A surgical arm's boom is pulled 5 mm out, turned and dropped into one of eight positions, and this piece guides and locks it. Measure back from its front face, which stands 0.5 mm out of the forearm. The forearm's bore is 22 mm to 22 mm depth, then 18 mm. Two M3 screws cross it 11 mm either side of the axis at 10.5 mm, and a radial M4 screw arrives at 17.5 mm. The boom's 10 mm stem runs in two polymer liners, 12 mm outside and 8 mm long. Two opposite 3 mm dowels on the boom stand out 4 mm at 8 mm radius, on a line that is square to the M4 screw in the first position. The stem's head is at 62 mm, and needs 20 mm in front of it for a return spring of 13 mm bore and a 12.5 mm stop sleeve, both bearing on this piece. A 50 N sideways tug acts 170 mm ahead and 156 mm off the axis, square to the dowels' line. Yearly need: 120.

The tug bends the stem as well as twisting it, so the liners should be far apart. The spring leaves 42 mm of length. One liner sits against a 2 mm lip at the back, the other just behind the locking slots, with 27 mm between centres. The front one then carries 50 x 179 / 27 + 50 = 381 N, or 4.8 MPa.

Eight slots, 5 mm deep and 3.05 mm wide, take the dowels. They are radial and longer than the dowels are thick, so along their common line the dowels don't fight the liners over centring. Across it they have only 0.05 mm of play, and may take the tug's side load in place of the front liner: 50 x 206 / 34 = 303 N, shared by the two. The torque puts 7.8 N m / 16 mm = 490 N on each, so the worse one takes up to 490 + 152 = 640 N, or 53 MPa over its 3 x 4 mm. The slot's sides are flat, though, so the dowel bears on a line, and 316 yields there until the band is some 0.26 mm wide (640 N / 4 mm / 615 MPa, three times its yield strength). That is a dent of 0.006 mm, which does no harm.

I turn it from 316 and mill the slots; aluminium would wear under repeated setting. A 3.1 mm wide groove lets the two crossing screws lock it lengthwise. The M4 thread fixes its angle.

CAD program (build123d, mm):

```python
"""Index bush. Two liners, far apart, carry the boom's moment; the slots are radial, so that the dowels take its torque and leave the stem free along their own line.
z = 0 is the front face, and the piece runs back to z = -42. FORE_TIP, TIP_SCREW_X and BUSH_SCREW_X count along the forearm from the elbow's axis, 230.5 behind that face."""

from build123d import *

SLIP = 0.05  # taken off the outside that fits the forearm, added to the slots' width
EDGE = 0.5  # default edge break; this piece takes 0.3
FORE_TIP = 230
FORE_BORE = 18
BUSH_D, BUSH_SEAT, BUSH_LONG, BUSH_PROUD = 22, 22, 42, 0.5
TIP_SCREW_X = 220
BUSH_SCREW_X = 213
LINER, LINER_LIP = (12, 10, 8), 2  # polymer bush: outside, bore and length
INDEX_STEPS = 8
INDEX_RADIUS = 8
INDEX_DEEP = 5
STEM_D = 10
BOOM_X = FORE_TIP + BUSH_PROUD
HANGING = (Align.CENTER, Align.CENTER, Align.MAX)


def facing(origin, z_dir, x_dir=None):
    return (Plane(origin, x_dir, z_dir) if x_dir else Plane(origin, z_dir=z_dir)).location


def hole(d, depth):
    Cylinder(d / 2, depth, align=HANGING, mode=Mode.SUBTRACT)


def turned_points(outside, inside=(), edge=EDGE):
    """The half section of a turned piece as (r, z), with its edges broken. Steps are (d, from, to), or (d, from, to, d at the end) for a cone."""
    side = lambda steps: [p for s in steps for p in ((s[0] / 2, s[1]), (s[3 if len(s) > 3 else 0] / 2, s[2]))]
    ring = [Vector(p) for p in side(outside) + side(inside or [(0, outside[0][1], outside[-1][2])])[::-1]]
    ring = [p for p, q in zip(ring, ring[1:] + ring[:1]) if (p - q).length > 1e-6]
    points = []
    for before, corner, after in zip(ring[-1:] + ring[:-1], ring, ring[1:] + ring[:1]):
        come, go = corner - before, after - corner
        size = min(edge, come.length / 2.5, go.length / 2.5)
        square = corner.X > 0 and come.normalized().cross(go.normalized()).Z > 0.99
        points += [corner - come.normalized() * size, corner + go.normalized() * size] if square else [corner]
    return [(p.X, p.Y) for p in points]


def turned(outside, inside=(), edge=EDGE):
    with BuildSketch(Plane.XZ) as half:
        Polygon(*turned_points(outside, inside, edge), align=None)
    return half.sketch


TIP_GROOVE = (TIP_SCREW_X - BOOM_X - 1.55, TIP_SCREW_X - BOOM_X + 1.55)
INDEX_BUSH = dict(outside=[(FORE_BORE - 0.5, -BUSH_LONG, -BUSH_SEAT), (BUSH_D - SLIP, -BUSH_SEAT, TIP_GROOVE[0]), (BUSH_D - 3.1, *TIP_GROOVE),
                           (BUSH_D - SLIP, TIP_GROOVE[1], 0)],
                  inside=[(STEM_D + 0.3, -BUSH_LONG, LINER_LIP - BUSH_LONG), (LINER[0], LINER_LIP - BUSH_LONG, 0)], edge=0.3)


def index_slot():
    with BuildSketch() as slot:
        SlotCenterPoint((INDEX_RADIUS - 1, 0), (INDEX_RADIUS + 0.5, 0), 3 + SLIP)
    return slot.sketch


with BuildPart() as bush:
    revolve(turned(**INDEX_BUSH), Axis.Z)
    with BuildSketch():
        with PolarLocations(0, INDEX_STEPS):
            add(index_slot())
    extrude(amount=-INDEX_DEEP, mode=Mode.SUBTRACT)
    with Locations(facing((0, -BUSH_D / 2, BUSH_SCREW_X - BOOM_X), (0, -1, 0))):
        hole(4, BUSH_D / 2)

result = bush.part
```
